Customers bolt their fixtures to this piece, the moving top of a small hand-wound slide. Take the centre of its underside as datum. Two slider blocks, 130 mm wide, lie below, centred at ±40 mm along the travel and ending at ±65 mm; don't overhang them there. M4 screws come up from the blocks at ±22 and ±58 mm along, ±57 mm across. They reach 6 mm into the table and are tightened to 3 Nm. A 5 mm dowel stands 4 mm proud at each block's centre.

Fixtures use M6 screws on 114 x 80 mm, either way round. A 4 mm key must also pass down at ±40 mm along, ±57 mm across. Loads: 700 N down, 215 mm to the side of the centre; at one end of travel, 4.7 kN passes along the table from block to block. The top should stay unbroken except for customers' threads. 200 a year, indoors.

Eight M6 through threads serve the fixtures both ways round, and four of them fall exactly where the key must pass, so no extra holes are needed. The plate is 130 x 130 mm, flush with the blocks' ends, milled from 6061-T6 and left bright.

Thickness follows from the M4 screws. Their blind threads are 7.1 mm deep, and the drill's point ends 9.2 mm up, so 10 mm keeps the top closed. The offset load tips the table about its edge and pulls each far-side screw with 700 x 0.15 / 0.122 / 4 = 215 N, which is little.

The 4.7 kN is harder. Four screws at 3.75 kN hold about 2.25 kN by friction. The dowel takes the remaining 2.45 kN on roughly 5 x 3.2 mm of hole wall, or 153 MPa, below the alloy's yield. The dowel holes are reamed to 5.02 mm, so the table drops on by hand.

The part in FreeCAD (millimetres):

```python
"""Table."""

from math import radians, tan

import FreeCAD as App
import Part
from FreeCAD import Vector

WIDTH = 130
BREAK = 0.5  # chamfer on machined edges and lead-ins
DRILL_POINT = 118
M6 = 6
M6_CORE = 5.1
M6_MOUTH = 6.4
M4 = 4
M4_CORE = 3.3
M4_MOUTH = 4.4
TABLE_L, TABLE_T, TABLE_CORNER = 130, 10, 1
BOLT_SPAN = 114  # long side of the fixtures' M6 pattern, and the M4 screws' spacing across the travel
TABLE_THREAD, TABLE_DRILL = 7.1, 8.2  # blind M4 threads in its underside
DOWEL_SLIP_D, DOWEL_SLIP_DEPTH = 5.02, 4.5  # its hole under the table
DOWEL_DRILL = 4.8
REAMER_ROOM = 1
BLOCK_L = 50
POCKET_PITCH = 18
SLIDER_PITCH = TABLE_L - BLOCK_L


def corners(along, across):
    return [(i * along / 2, j * across / 2) for i, j in ((-1, -1), (1, -1), (1, 1), (-1, 1))]


CLAMP_SPOTS = [(BLOCK_L / 2 + x, y) for x, y in corners(2 * POCKET_PITCH, BOLT_SPAN)]
TABLE_SPOTS = corners(SLIDER_PITCH, BOLT_SPAN) + corners(BOLT_SPAN, SLIDER_PITCH)
DOWEL_SPOTS = [(side * SLIDER_PITCH / 2, 0) for side in (-1, 1)]
TABLE_SCREW_SPOTS = [(middle + x - BLOCK_L / 2, y) for middle, _ in DOWEL_SPOTS for x, y in CLAMP_SPOTS]


def turned(outline):
    """A solid of revolution about z, from its (diameter, z) corners."""
    points = [Vector(d / 2, 0, z) for d, z in outline]
    face = Part.Face(Part.makePolygon(points + points[:1]))
    return face.revolve(Vector(0, 0, 0), Vector(0, 0, 1), 360)


def blind_thread(thread, drilled, d=M6, core=M6_CORE, mouth=M6_MOUTH):
    """The room of a countersunk, blind thread below z = 0."""
    point = core / 2 / tan(radians(DRILL_POINT / 2))
    return turned([(0, 0), (mouth, 0), (d, (d - mouth) / 2), (d, -thread), (core, -thread),
                   (core, -drilled), (0, -drilled - point)])


def dowel_hole(d, reamed):
    """The room of a countersunk, blind reamed hole below z = 0."""
    drilled, point = reamed + REAMER_ROOM, DOWEL_DRILL / 2 / tan(radians(DRILL_POINT / 2))
    return turned([(0, 0), (d + 2 * BREAK, 0), (d, -BREAK), (d, -reamed), (DOWEL_DRILL, -reamed),
                   (DOWEL_DRILL, -drilled), (0, -drilled - point)])


def through_bore(*steps):
    """The room of a bore below z = 0, chamfered at both mouths; each step is (diameter, depth to its end)."""
    (first, _), (last, length) = steps[0], steps[-1]
    shoulders = [(d, -depth) for (wide, depth), (narrow, _) in zip(steps, steps[1:]) for d in (wide, narrow)]
    return turned([(0, 0), (first + 2 * BREAK, 0), (first, -BREAK), *shoulders,
                   (last, BREAK - length), (last + 2 * BREAK, -length), (0, -length)])


def upside_down(x, y, z):
    return App.Placement(Vector(x, y, z), App.Rotation(Vector(1, 0, 0), 180))


table = Part.makeBox(TABLE_L, WIDTH, TABLE_T, Vector(-TABLE_L / 2, -WIDTH / 2, 0))
table = table.makeChamfer(TABLE_CORNER, [e for e in table.Edges if e.BoundBox.ZLength > TABLE_T / 2])
table = table.makeChamfer(BREAK, [e for e in table.Edges if e.BoundBox.ZLength < TABLE_T / 2])

bore = through_bore((M6, TABLE_T))
screw = blind_thread(TABLE_THREAD, TABLE_DRILL, M4, M4_CORE, M4_MOUTH)
dowel = dowel_hole(DOWEL_SLIP_D, DOWEL_SLIP_DEPTH)

holes = [bore.translated(Vector(x, y, TABLE_T)) for x, y in TABLE_SPOTS]
holes += [screw.transformed(upside_down(x, y, 0).toMatrix()) for x, y in TABLE_SCREW_SPOTS]
holes += [dowel.transformed(upside_down(x, y, 0).toMatrix()) for x, y in DOWEL_SPOTS]

result = table.cut(holes)
Part.show(result)
```
